The visible end of a drone's slide-in battery has to finish the line of the body and take the push of a thumb when the pack goes home. In mm from the craft's centre and the ground, with x to the tail, the body ends at x 61.7, where it is 31.8 wide and reaches from z 15 to 45.4; the battery's housing, to which the cap is joined for good, is 16 wide there, reaches from z 25.2 to 41.2 and ends at x 68.3, and beside it two latch buttons, z 30 to 38 and x 62.6 to 66.3, stand out to 16.45 from the middle and swing inward by 1.5. The ducts reach further back and keep knocks away, and 100,000 are needed a year.

The cap is a hollow ABS shell, moulded and drawn along the body, so it can be welded to a housing of the same plastic. It starts at x 61.9, which leaves a seam of 0.2 mm, and rounds off to x 71 through five sections that shrink at the top, bottom and sides. Its rim reaches down to z 15, level with the body's underside; a rim that ended at z 19 would still cover the housing, but would break the line in a step of 4 mm.

Notches for the buttons are open at the rim, so the cap slides on past them from behind and the mould needs no side slides. They leave about 0.3 mm above and below each button.

Inside, two ribs stand close beside the housing and centre the cap. Two more, 4 mm from the middle, bear on the housing's end, so the thumb's push goes straight into it and not through the thin skin.

The four ribs are 0.7 mm thick at the root, on an end wall of 1.25 mm; at 1.1 to 1.2 mm they would leave sink marks on the visible face. The middle two also take the ultrasonic weld. Flat ends alone would melt slowly and unevenly, so a pointed ridge, 0.3 mm high, runs along each and melts first. It is drawn whole, with the cap where it sits after the weld, so there it reaches into the housing's end.

The part in CadQuery (millimetres):

```python
"""Tail cap."""

from math import radians, tan
import cadquery as cq

WALL, GAP = 1, 0.1
SIDES = (-1, 1)
CROWN = 0.5
TAIL = [(61.9, 15.9, 45.4, 15), (65.5, 15.6, 45.1, 15.3), (68.5, 15.1, 44.4, 16.2), (70.3, 14.3, 42.8, 17.8), (71, 12.8, 40.6, 19.8)]  # x, half width, top, bottom
DECK_Z = 25.2
PACK_END_X = 68.3
PACK_END_Y = 8
LATCH_Z0 = 30
LATCH_Z1 = 38
LATCH_X1 = 66.3


def lean(height, angle):
    return height * tan(radians(angle))


def rib(y, half, x0, x1, taper):
    """An upright rib at x0, carried to x1 and widening by taper."""
    z0, z1 = DECK_Z + 2, LATCH_Z1 + 1
    more = lean(x1 - x0, taper)
    return (
        cq.Workplane("YZ", origin=(x0, y, (z0 + z1) / 2))
        .rect(2 * half, z1 - z0)
        .workplane(offset=x1 - x0)
        .rect(2 * (half + more), z1 - z0 + 2 * more)
        .loft(ruled=True)
    )


def tail_body(inset=0.0):
    sections = []
    for k, (x, half, top, bottom) in enumerate(TAIL):
        x = x - inset * (k / (len(TAIL) - 1)) ** 2 - (0.5 if inset and not k else 0)
        less = inset * (1 - 0.2 * (k / (len(TAIL) - 1)) ** 2)
        y, z1, z0, corner = half - less, top - less, bottom + less, 2 - 0.55 * inset
        right = [(y - 0.2, z1 - CROWN - 1.1 * corner), (y + 0.1, z0 + corner), (y - corner, z0)]
        outline = (
            cq.Workplane("YZ", origin=(x, 0, 0))
            .moveTo(corner - y + 0.2, z1 - CROWN)
            .threePointArc((0, z1), (y - corner - 0.2, z1 - CROWN))
            .polyline([*right, *[(-u, v) for u, v in reversed(right)]], includeCurrent=True)
            .close()
            .val()
        )
        face = cq.Face.makeFromWires(outline)
        sections.append(face.fillet2D(1.8 - inset, face.Vertices()).outerWire())
    return cq.Workplane(obj=cq.Solid.makeLoft(sections))


def latch_notch():
    return (
        cq.Workplane("XZ", origin=(0, 40, 0))
        .polyline([(58, LATCH_Z0 - 0.4), (LATCH_X1 + 0.3, LATCH_Z0 - 0.25), (LATCH_X1 + 0.3, LATCH_Z1 + 0.25), (58, LATCH_Z1 + 0.4)])
        .close()
        .extrude(80)
        .edges("|Y and >X")
        .fillet(0.6)
    )


def make_tail_cap():
    room = tail_body(WALL + 0.25)  # ribs that locate the case and bear on it
    for side in SIDES:
        y, end = side * (PACK_END_Y + GAP + 0.35), PACK_END_X - 0.08
        room = room.cut(rib(y, 0.3, PACK_END_X - 3, 72, 0.6))
        room = room.cut(rib(side * 4, 0.33, end, 72, 0.6))
        ridge = [(end - 0.3, side * 4), (end + 0.05, side * 4 - 0.3), (end + 0.05, side * 4 + 0.3)]  # melts in the weld
        room = room.cut(
            cq.Workplane("XY", origin=(0, 0, DECK_Z + 2.2))
            .polyline(ridge)
            .close()
            .extrude(LATCH_Z1 + 0.8 - (DECK_Z + 2.2))
        )
    return tail_body().cut(room).cut(latch_notch())


result = make_tail_cap()
```
